When a wafer box is shut, this part presses 25 frames down so that none rattles; it must be replaceable by hand. Distances run down from the inside of the lid's crown and out from its middle. The frames, 296 mm round, 1.2 to 2.6 mm thick and 6.35 mm apart, have top flats at 12.5 down and centres at 150.5; notches interrupt their edges 60.4 and 63.5 out. Heights vary by 1.3 mm either way. A frame weighs 2.2 N, and closing all 25 may take 150 N at most. Corner recesses, beyond 45 across and 56.5 along, hang 7 down. Tracks stand with their inner faces at 44.2. Each end wall has a catch reaching in to 91.5, its seat 1.8 down, and stops at 91.7. Static must drain; storage may reach 60 °C. Make 20,000 a year.

The push must exceed a frame's 2.2 N weight, yet stay under 150 / 25 = 6 N. Long, soft springs lessen the effect of height errors, though the worst could still take the push out of this range. They are injection moulded in static-dissipative PP.

Four fingers press each frame: two on its top flat and two on its arcs, beyond the notches. They taper from 3.5 to 1.2 mm to spread the bending. Drawn free, they overlap the frame by 3.2 mm. In a full box they bend about 1.8 mm, for an estimated 3.6 N a frame. Shared equally, that stresses an inner finger to about 0.9 N × 14 mm / (5.2 × 2² / 6) = 3.6 MPa. PP still relaxes in warm storage, so the part is replaceable.

The fingers spring from two rails beside the lid's tracks, and start 7.3 mm down to clear the recesses. In a knock the rails stop a frame after about 3 mm: the pads stand 4.9 mm proud of them, less the 1.8 mm already bent. V seats and pointed prongs centre the frames.

End bars 2 mm thick bow inward to free their tabs from the catches.

CAD program (build123d, mm):

```python
"""Top cushion, drawn upside down: Z = 0 lies on the inside of the lid's crown, and Z runs down toward the frames."""

from math import cos, radians, sin, tan
from build123d import *

WALL = 2.5
LOW_DRAFT = 0.5
DRAFT = 1
FRAME_D = 296
FRAME_FLATS = 276
FRAME_T = 1.2
SLOTS, PITCH = 25, 6.35
FLOOR_Z = 8
RIB_LEAD, LAND = 5, 0.5  # lead-in and tip of ribs and teeth
TOP_Z = 304
CUSHION_Y, BAR_T, BAR_H, TAB_W, TAB_T, TAB_Y = 91.3, 2, 7.3, 12, 1.6, 94
TOOTH_T = 1.6
FORK_GAP = 3
SEAT_L, SEAT_W, SEAT_H = 5, 4.6, 1.4
RAIL_X, RAIL_T, PRONG_H = 43, 2, 23
FINGER_W, FINGER_T, FINGER_TIP, PAD_X, ELBOW_X, PAD_ANGLE = 5.2, 3.5, 1.2, 5, 58, 32
PRELOAD = 3.2  # drawn free; in a full box the fingers take 1.8 of it, the box and the springs under the frames the rest, at 3.6 N a frame
FRAME_DROP = 2.5  # from the floor to the frames' lower flats
FRAME_Z = FLOOR_Z + WALL + FRAME_DROP + FRAME_FLATS / 2
FAR = 400  # through all
HALF_TURN = (Rot(0, 0, 0), Rot(0, 0, 180))


def lean(height, angle=DRAFT):
    return height * tan(radians(angle))


def both_sides(half):
    """A symmetric outline from its right half."""
    return [*half, *((-x, *rest) for x, *rest in reversed(half))]


def rows(count):
    """Places at the slot pitch, on the right and on the left."""
    return [turn * Pos(0, (i - (count - 1) / 2) * PITCH) for turn in HALF_TURN for i in range(count)]


def blade(front, side):
    """A rib, tooth or lug from its front (X, Z) and side (Y, Z) outlines."""
    with BuildPart() as part:
        for plane, outline, mode in ((Plane.XZ, front, Mode.ADD), (Plane.YZ, side, Mode.INTERSECT)):
            with BuildSketch(plane):
                Polygon(*outline, align=None)
            extrude(amount=FAR, both=True, mode=mode)
    return part.part


def bar(side, width):
    """A side (Y, Z) outline, drawn out along X; a third number rounds that corner."""
    with BuildPart() as part:
        with BuildSketch(Plane.YZ) as outline:
            Polygon(*[c[:2] for c in side], align=None)
            for y, z, radius in (c for c in side if len(c) > 2):
                fillet(outline.vertices().sort_by_distance((y, z))[0], radius)
        extrude(amount=width / 2, both=True)
    return part.part


def end_bar(front, inner_draft):
    """Ties a cushion's two sides; it bows inward until its tab snaps under the catch."""
    inner = CUSHION_Y - BAR_T
    with BuildPart() as part:
        add(blade(both_sides(front), [(inner, 0), (CUSHION_Y, 0), (CUSHION_Y - lean(BAR_H), BAR_H), (inner + lean(BAR_H, inner_draft), BAR_H)]))
        add(bar([(inner + 1, 0), (TAB_Y, 0), (TAB_Y, TAB_T), (inner + 1, TAB_T)], TAB_W))
    return part.part


def tooth(root, height):
    """One tooth of a comb; two of them steer a frame to its seats."""
    half = (PITCH - FORK_GAP) / 2
    return blade(both_sides([(TOOTH_T / 2, root), (TOOTH_T / 2 - lean(height - root, LOW_DRAFT), height)]),
                 both_sides([(half, root), (half - 0.2, height - RIB_LEAD), (LAND / 2, height)]))


def seat():
    """A right-angled V on a finger, which centres a steel or a plastic frame."""
    return blade(both_sides([(SEAT_L / 2, -0.6), (SEAT_L / 2 - SEAT_H, SEAT_H)]),
                 both_sides([(SEAT_W / 2, -0.6), (SEAT_W / 2, SEAT_H), (FRAME_T / 2 + SEAT_H, SEAT_H), (FRAME_T / 2, 0)]))


def on_arc(angle, centre):
    """The place on a frame's round edge at an angle from its flat, for a frame whose middle is at that height."""
    return Location((FRAME_D / 2 * sin(radians(angle)), 0, centre - FRAME_D / 2 * cos(radians(angle))), (0, -angle, 0))


def pads():
    """Where the two fingers of a rail bear: on the frame's top flat, and on its arc beyond the notch."""
    middle = TOP_Z - WALL - FRAME_Z + PRELOAD
    return Pos(PAD_X, 0, middle - FRAME_FLATS / 2), on_arc(PAD_ANGLE, middle)


def finger_outlines():
    """The sides (X, Z) of a pair of tapered fingers that face the lid and the frame, from the inner tip to the outer."""
    inner, outer = ([(pad * Pos(x, 0, -0.2)).position for x in (-SEAT_L / 2 - 0.5, SEAT_L / 2 + 0.5)] for pad in pads())
    root, slant = BAR_H + FINGER_T, cos(radians(PAD_ANGLE))
    path = [*((p.X, p.Z, FINGER_TIP) for p in inner), (RAIL_X - RAIL_T, root, FINGER_T), (RAIL_X + RAIL_T, root, FINGER_T),
            (ELBOW_X, root + 0.8, FINGER_T / slant), *((p.X, p.Z, FINGER_TIP / slant) for p in outer)]
    return [(x, z - thick) for x, z, thick in path], [(x, z) for x, z, thick in path]


back, face = finger_outlines()
root, tip = BAR_H + FINGER_T, face[-1][1]
with BuildPart() as fingers:
    add(blade([*back, *reversed(face)], both_sides([(FINGER_W / 2, BAR_H), (FINGER_W / 2 - lean(tip - BAR_H, LOW_DRAFT), tip)])))
    with Locations(*pads()):
        add(seat())
with BuildPart() as cushion:
    # the rails stand near the crown's stiff edges; fingers on both sides keep them from twisting
    with Locations(*HALF_TURN):
        add(end_bar([(RAIL_X + RAIL_T / 2 + lean(BAR_H), 0), (RAIL_X + RAIL_T / 2, BAR_H)], -DRAFT))
        add(Pos(RAIL_X, 0) * blade(both_sides([(RAIL_T / 2 - lean(BAR_H), 0), (RAIL_T / 2, BAR_H), (RAIL_T / 2 - lean(FINGER_T), root)]),
                                   both_sides([(CUSHION_Y, 0), (CUSHION_Y - lean(root), root)])))
    with Locations(*rows(SLOTS)):
        add(fingers.part)
    with Locations(*rows(SLOTS + 1)), Locations((RAIL_X, 0)):
        add(tooth(root, PRONG_H))

result = cushion.part
```
